- Lets a fitter set a cylinder's speed with two fingers, by turning a throttle needle over eight turns.
- It goes on straight after the lock nut, before the valve gets its elbow, and is never removed.
- The needle ends in a knurled pin, 2.56 mm across and 2.7 mm long, which rises from an M4 x 0.25 thread.
- A knurled lock nut, 8.8 mm across, runs on that thread below. Its top is 0.4 mm under the pin's foot when the needle is shut. Fingers must still reach its rim, and it mustn't come off the thread.
- Only finger torque; clean, dry room.
- Two per cylinder: 4,000 a year.

The lock nut sets the limits. The knob must be wider than the M4 thread, to keep the nut on, and clearly narrower than 8.8 mm, so that fingers can hold the nut while the needle stays put. I take 5.5 mm.

A set screw would hardly fit in that size, and the knob never comes off, so I press it on. The bore is 2.5 mm against a pin of 2.56 mm, and the pin's knurl bites into the wall, which is 1.5 mm thick. The length of 2.7 mm matches the pin, so no tip stands out.

Brass turns quickly and is soft enough for the knurl to grip. Outside, grip and bore come from one chucking on bar, and both rims get a 0.3 mm chamfer for the fingers.

The part in FreeCAD (millimetres):

```python
"""Needle knob. Its rim is knurled on the lathe and drawn plain."""

import FreeCAD as App
import Part
from FreeCAD import Vector

EDGE = 0.3
KNOB_D = 5.5
KNOB_L = 2.7
KNOB_BORE = 2.5


def half_section(corners):
    """The half section of a round piece, from its corners as (diameter, z)."""
    points = [Vector(d / 2, 0, z) for d, z in corners]
    return Part.Face(Part.makePolygon(points + points[:1]))


def solid_section(outline):
    return half_section([(0, outline[0][1]), *outline, (0, outline[-1][1])])


def broken(d, z0, z1, edge=EDGE):
    """The outline of a cylinder with both edges chamfered."""
    return [(d - 2 * edge, z0), (d, z0 + edge), (d, z1 - edge), (d - 2 * edge, z1)]


def bore(d, z0, z1):
    return Part.makeCylinder(d / 2, z1 - z0, Vector(0, 0, z0))


knob = solid_section(broken(KNOB_D, 0, KNOB_L)).revolve(Vector(0, 0, 0), Vector(0, 0, 1), 360)
knob = knob.cut(bore(KNOB_BORE, 0, KNOB_L))

result = knob
Part.show(result)
```
